Cameras and sensor heads are fixed to this piece on the bench, then go up with it into a drone's belly. Datum: the centre of four rubber dampers, at their lower faces; x across, y aft.

- The dampers end in tapped M4 cores at x ±69, y ±15, reached from below. The deck that carries them is 5 above the datum.
- It enters through an opening 160 × 100, with a 14 mm round boss at each corner, 148 × 88 apart.
- Sensor heads hang under the centre by a 1/4 inch screw, with an anti-twist pin 14 ahead of it.
- A mapping camera up to 125 wide looks straight down through a window on the datum's axis, 83 below. Its lens axis is 35 from its base, and its tripod hole 22 to 30 from its back.
- Load 2.5 kg, in pulls of 4 g: 98 N.
- Damp air. 120 a year.

Two ways of mounting call for two faces at right angles, so I bend one sheet instead of joining two. The alloy is 5052-H32, 2 mm thick, which takes a tight bend without cracking.

The top is 152 × 66, which passes between the corner bosses with at least 3 mm to spare. Its M4 holes are far enough out that the screw heads leave 130 mm between them for the camera. The 1/4 inch screw for sensor heads goes in from above, with 5 mm for its head under the deck: a button head, 3.4 tall, clears by 1.6, but a cap head, 6.4 tall, does not fit.

The flange is 50 wide and reaches 44 below the plate. Its inner face is 35 behind the centre, which puts the lens over the window. A slot centred 26 below the plate lets the tripod screw move 4.7 either way.

Two 40 × 42 windows save weight. Beside them 24 mm of width remains, and 98 N at the centre gives about 130 MPa there, against a yield near 190. Beside the flange's slot, 98 N at 35 mm gives about 120 MPa. The plate is anodised.

CAD program (FreeCAD, mm):

```python
"""Payload plate. The payload is screwed to it on the bench, and both go in from below, by four screws that lie outside a camera 125 wide. Its underside is z = 0.
A compact mapping camera sits on the flange, lens down, inside the shut cover; a taller load hangs under the middle and out through the opening, with the cover off."""

import FreeCAD as App
import Part
from FreeCAD import Vector

M4_CLEAR = 4.5
DAMPER_X = 69
DAMPER_Y = 15
DAMPERS = [(x, y) for x in (-DAMPER_X, DAMPER_X) for y in (-DAMPER_Y, DAMPER_Y)]
PAYLOAD_PLATE, PAYLOAD_FLANGE, PAYLOAD_BEND, PAYLOAD_WINDOWS = (152, 66, 2), (50, 44), 2, ((-38, 0), (38, 0))
CAMERA_SCREW, CAMERA_PIN, CAMERA_SLOT = 6.6, (14, 5), (26, 16)  # ISO 1222: 1/4-20 screw and the pin beside it; the slot's depth under the plate, and its length

edge, thick = PAYLOAD_PLATE[1] / 2, PAYLOAD_PLATE[2]


def rounded_box(length, width, radius, x=0, y=0):
    """A box as thick as the plate, centred on x, y, with its upright edges rounded."""
    box = Part.makeBox(length, width, thick, Vector(x - length / 2, y - width / 2, 0))
    upright = [e for e in box.Edges if abs(e.CenterOfMass.z - thick / 2) < 1e-6]
    return box.makeFillet(radius, upright)


def payload_plate():
    plate = rounded_box(*PAYLOAD_PLATE[:2], 6)
    cuts = [
        Part.makeCylinder(CAMERA_SCREW / 2, thick),
        Part.makeCylinder(CAMERA_PIN[1] / 2, thick, Vector(0, -CAMERA_PIN[0], 0)),
    ]
    cuts += [Part.makeCylinder(M4_CLEAR / 2, thick, Vector(x, y, 0)) for x, y in DAMPERS]
    cuts += [rounded_box(40, 42, 10, x, y) for x, y in PAYLOAD_WINDOWS]
    return plate.cut(cuts)


def payload_bend():
    """A quarter of a tube along x, from the plate's edge down to the flange."""
    length = PAYLOAD_FLANGE[0]
    start = Vector(-length / 2, edge, -PAYLOAD_BEND)
    outer = Part.makeCylinder(PAYLOAD_BEND + thick, length, start, Vector(1, 0, 0))
    inner = Part.makeCylinder(PAYLOAD_BEND, length, start, Vector(1, 0, 0))
    return outer.cut(inner).common(Part.makeBox(length, 3 * thick, 3 * thick, start))


def payload_flange():
    """It runs down from the end of its bend."""
    width, depth = PAYLOAD_FLANGE
    y = edge + PAYLOAD_BEND
    flange = Part.makeBox(width, thick, depth - PAYLOAD_BEND, Vector(-width / 2, y, -depth))
    corners = [
        e for e in flange.Edges
        if abs(e.CenterOfMass.z + depth) < 1e-6 and abs(abs(e.CenterOfMass.x) - width / 2) < 1e-6
    ]
    flange = flange.makeFillet(10, corners)

    r = CAMERA_SCREW / 2
    top = -CAMERA_SLOT[0] + CAMERA_SLOT[1] / 2
    bottom = -CAMERA_SLOT[0] - CAMERA_SLOT[1] / 2
    p1, p2 = Vector(-r, y, top - r), Vector(r, y, top - r)
    p3, p4 = Vector(r, y, bottom + r), Vector(-r, y, bottom + r)
    slot = Part.Wire([
        Part.Arc(p1, Vector(0, y, top), p2).toShape(),
        Part.LineSegment(p2, p3).toShape(),
        Part.Arc(p3, Vector(0, y, bottom), p4).toShape(),
        Part.LineSegment(p4, p1).toShape(),
    ])
    return flange.cut(Part.Face(slot).extrude(Vector(0, thick, 0)))


result = payload_plate().multiFuse([payload_bend(), payload_flange()]).removeSplitter()
Part.show(result)
```
